Inside a pad drive, one piece takes the motion from a worm and hands it on through a pinion. It turns at 160 rpm, both ways, on a fixed 3 mm steel pin.

Datum: the pin's axis; z = 0 is the lower thrust face, z = 15.8 the upper one.
- Worm: brass, single start, right hand, module 0.6, pitch diameter 7 mm. Its axis crosses at z 14.3, 17.3 mm from the pin. Ratio 46 to 1.
- Output gear: nylon, 65 teeth, module 0.8, 20°, profile shift −0.3, 30.8 mm away, teeth from z 0.5 to 10.7. They get thinner upward, by 0.6° a flank. Ratio 65 to 12.
- Room: radius 15 up to the worm's axis, narrowing to 14.7 above it, ceiling at z 17.8. Round the pin, 6.4 mm bosses of the case stand up to z 0 and hang down to z 16, which leaves 0.2 mm of end play.

At the 2.2 N·m peak of the output, the pinion pushes with 85 N and the worm with 32 N. Greased once, for life. Yearly need: 100,000.

Two sets of teeth on one axis suit one piece of acetal, which slides well on steel and brass. The blank is injection moulded with its pinion. The bore is then drilled true to 3.1 mm, and the 46 helical teeth are hobbed. With their 4.9° helix they would not draw straight from a mould.

The pinion has 12 teeth, few enough to be undercut, so they are shifted by +0.3. Their roots have 0.3 mm fillets. At 85 N over 10.2 mm they see about 35 MPa. They taper downward, against the gear's taper, so that contact spreads over the whole face.

The worm teeth are 5 mm wide, from z 11.8 to 16.8. The wheel is hollowed from above to a 1.6 mm web, which keeps the moulded section thin behind the rim. Short hubs at both ends are the thrust faces, so the teeth never rub on the case.

CAD program (CadQuery, mm):

```python
"""Worm wheel, about the pin's axis. The lower thrust face, z = 0 in the brief, lies at z = 33.2 here."""

import math
import cadquery as cq

DRAFT = 0.6  # degrees, on the pinion's teeth, the upper hub and the blank's cored bore
SPUR_M, PINION_TEETH, GEAR_TEETH, SPUR_SHIFT, SPUR_Z = 0.8, 12, 65, 0.3, (33.4, 44.2)
SPUR_ROOT_R = 0.3  # fillets at the roots of the moulded teeth
WORM_M = 0.6
WORM_PD = 7
WORM_WHEEL_TEETH = 46
WORM_WHEEL_W = 5
SPUR_BACKLASH, WORM_BACKLASH = 0.18, 0.12  # each shared by the two of a pair
WORM_HELIX = math.degrees(math.atan(WORM_M / WORM_PD))
WORM_Y, WORM_Z = -41, 47.5
PIN_Y = WORM_Y + (WORM_PD + WORM_M * WORM_WHEEL_TEETH) / 2
PIN_X = math.sqrt((SPUR_M * (PINION_TEETH + GEAR_TEETH) / 2) ** 2 - PIN_Y ** 2)
PIN_D = 3
THRUST_Z = (33.2, 49)


def slope(degrees):
    return math.tan(math.radians(degrees))


def boss(d, root, tip, draft=DRAFT):
    """A round boss or cored hole along z, d across at the tip and wider at the root."""
    wide = d / 2 + abs(tip - root) * slope(draft)
    r1, r2 = (wide, d / 2) if tip > root else (d / 2, wide)
    return cq.Workplane(obj=cq.Solid.makeCone(r1, r2, abs(tip - root), cq.Vector(0, 0, min(root, tip))))


def flank(module, teeth, backlash, shift=0.0):
    """Radius and half the tooth's angle at the root, middle and tip of a 20 degree involute tooth."""
    pitch, alpha = module * teeth / 2, math.radians(20)
    base, tip, root = pitch * math.cos(alpha), pitch + module * (1 + shift), pitch - module * (1.25 - shift)
    thick = module * (math.pi / 2 + 2 * shift * math.tan(alpha)) - backlash / 2
    involute = lambda a: math.tan(a) - a
    half = lambda r: thick / 2 / pitch + involute(alpha) - involute(math.acos(min(base / r, 1)))
    return [(r, half(r)) for r in (root, (root + tip) / 2 + 0.1 * module, tip)]


def gear_outline(module, teeth, backlash, first, z):
    """20 degree involute teeth at the level z, the first of them at the angle first."""
    points, edges = flank(module, teeth, backlash), []
    spot = lambda r, a: cq.Vector(r * math.cos(a), r * math.sin(a), z)
    root, root_half = points[0]
    for k in range(teeth):
        a, b = (math.radians(first) + 2 * math.pi * (k + n) / teeth for n in (0, 1))
        rise, fall = [spot(r, a - h) for r, h in points], [spot(r, a + h) for r, h in points[::-1]]
        edges += [
            cq.Edge.makeThreePointArc(*rise),
            cq.Edge.makeLine(rise[-1], fall[0]),
            cq.Edge.makeThreePointArc(*fall),
            cq.Edge.makeLine(fall[-1], spot(root, b - root_half)),
        ]
    return cq.Wire.assembleEdges(edges)


def gap_outline(points, teeth, z, grow):
    """The gap between two spur teeth, about +x, with round roots and all its sides moved out by grow."""
    places = [(r, math.pi / teeth - h) for r, h in points]
    arc = cq.Edge.makeThreePointArc(*[cq.Vector(r * math.cos(a), r * math.sin(a), 0) for r, a in places])
    cx, cy, radius = arc.arcCenter().x, arc.arcCenter().y, arc.radius()

    # centre of the root fillet, which touches the root's flat and the flank
    fx = places[0][0] * math.cos(places[0][1]) + SPUR_ROOT_R
    fy = cy - math.sqrt((radius + SPUR_ROOT_R) ** 2 - (fx - cx) ** 2)
    turn = math.atan2(fy - cy, fx - cx)

    on_fillet = lambda a: (fx + (SPUR_ROOT_R + grow) * math.cos(a), fy + (SPUR_ROOT_R + grow) * math.sin(a))
    on_flank = lambda a: (cx + (radius - grow) * math.cos(a), cy + (radius - grow) * math.sin(a))
    start, bend, joint = (on_fillet(math.pi + a) for a in (0, turn / 2, turn))
    middle, end = on_flank(turn / 2), on_flank(0)
    outside = points[-1][0] + SPUR_M
    low = lambda p: (p[0], -p[1])
    return (
        cq.Workplane("XY", origin=(0, 0, z))
        .moveTo(*start)
        .threePointArc(bend, joint)
        .threePointArc(middle, end)
        .lineTo(outside, cy)
        .lineTo(outside, -cy)
        .lineTo(*low(end))
        .threePointArc(low(middle), low(joint))
        .threePointArc(low(bend), low(start))
        .close()
        .val()
    )


def moulded_pinion(low, high, first):
    """Spur teeth with round roots that narrow downward and are true to size half way."""
    points = flank(SPUR_M, PINION_TEETH, SPUR_BACKLASH, SPUR_SHIFT)
    grow = (high - low) / 2 * slope(DRAFT)
    tip, tip_half = points[-1]
    flat = tip * math.cos(tip_half)
    across = lambda r: 2 * r / math.cos(math.pi / PINION_TEETH)
    pinion = (
        cq.Workplane("XY", origin=(0, 0, low))
        .polygon(PINION_TEETH, across(flat - grow))
        .workplane(offset=high - low)
        .polygon(PINION_TEETH, across(flat + grow))
        .loft(ruled=True)
    )
    gap = cq.Workplane(
        obj=cq.Solid.makeLoft(
            [gap_outline(points, PINION_TEETH, low, grow), gap_outline(points, PINION_TEETH, high, -grow)], True
        )
    )
    for k in range(PINION_TEETH):
        pinion = pinion.cut(gap.rotate((0, 0, 0), (0, 0, 1), 360 / PINION_TEETH * k))
    return pinion.rotate((0, 0, 0), (0, 0, 1), first + 180 / PINION_TEETH)


MESH_ANGLE = math.degrees(math.atan2(PIN_Y, PIN_X))


def make_worm_wheel():
    """The helical wheel with the pinion under it."""
    low, high, pitch_r = WORM_Z - WORM_WHEEL_W / 2, WORM_Z + WORM_WHEEL_W / 2, WORM_M * WORM_WHEEL_TEETH / 2
    twist = math.degrees(WORM_WHEEL_W * slope(WORM_HELIX) / pitch_r)
    outlines = [
        gear_outline(WORM_M, WORM_WHEEL_TEETH, WORM_BACKLASH, -90 + a, z)
        for z, a in ((low, -twist / 2), (high, twist / 2))
    ]
    bore = cq.Workplane("XY", origin=(0, 0, THRUST_Z[0])).circle((PIN_D + 0.1) / 2).extrude(THRUST_Z[1] - THRUST_Z[0])
    return (
        cq.Workplane(obj=cq.Solid.makeLoft(outlines, True))
        .union(moulded_pinion(*SPUR_Z, MESH_ANGLE + 180))
        .union(boss(6.4, SPUR_Z[0], THRUST_Z[0], draft=3))
        .union(boss(SPUR_M * (PINION_TEETH + 3), low, SPUR_Z[1], draft=3))
        .cut(boss(2 * pitch_r - 5.6, high, low + 1.6, draft=3))
        .union(boss(6, low, THRUST_Z[1]))
        .cut(bore)
        .cut(boss(PIN_D - 0.6, THRUST_Z[0], THRUST_Z[0] + 1, draft=30))  # lead-in
    )


result = make_worm_wheel()
```
